- Keeps a passenger cart on an aluminium ring rail. It runs just clear and touches when the cart sways or lifts.
- Turns on a sealed 6002 bearing: 15 mm bore, 32 mm outside, 9 mm wide. The bearing must not walk out of it.
- In one place its axis stands 26 mm behind the rail's tread, with 1 mm of running gap wanted; in the other, 27 mm from the tread's 7 mm thick edge, with 2 mm. Both can be adjusted by 2.5 mm either way.
- Load: up to 400 N, briefly, at about 840 rpm.
- It should be quiet and not mark the rail. No grease on the running face.
- Indoors; eight a year.

A steel roller would be loud and would mark the aluminium, so I turn this one from acetal rod, which runs dry. The axis distances less the wanted gaps give 25 mm of radius in both places, hence 50 mm diameter. A width of 16 mm covers the 7 mm edge with room for setting errors.

The bearing is pressed in from one side against a 3 mm lip with a 28 mm bore. The seat is 31.91 mm, 0.09 tight, because acetal gives far more than metal and a normal press fit would soon be loose. I don't trust friction alone: a 33.7 by 1.3 mm groove just beyond the bearing takes a standard circlip. Some 8 mm of acetal remains outside the groove. The open end has a lead-in for the bearing and a 1 mm chamfer outside.

CAD program (FreeCAD, mm):

```python
"""Guide roller."""

import FreeCAD as App
import Part
from FreeCAD import Vector

ROLLER_D, ROLLER_W, ROLLER_LIP, LIP_BORE, ROLLER_BORE = 50, 16, 3, 28, 31.91  # 0.09 tight on its bearing
BORE_GROOVE = (33.7, 1.3)
B6002 = (15, 32, 9)


def rod(d, length, z=0):
    return Part.makeCylinder(d / 2, length, Vector(0, 0, z))


def lead_in(d, z):
    return Part.makeCone(d / 2 - 0.5, d / 2 + 0.5, 1, Vector(0, 0, z - 1))


roller = rod(ROLLER_D, ROLLER_W)
top_edge = [e for e in roller.Edges if e.CenterOfMass.z > ROLLER_W - 0.01]
roller = roller.makeChamfer(1, top_edge)
roller = roller.cut(rod(LIP_BORE, ROLLER_W))
roller = roller.cut(rod(ROLLER_BORE, ROLLER_W, ROLLER_LIP))
roller = roller.cut(lead_in(ROLLER_BORE, ROLLER_W))
roller = roller.cut(rod(*BORE_GROOVE, ROLLER_LIP + B6002[2]))

result = roller.removeSplitter()
Part.show(result)
```
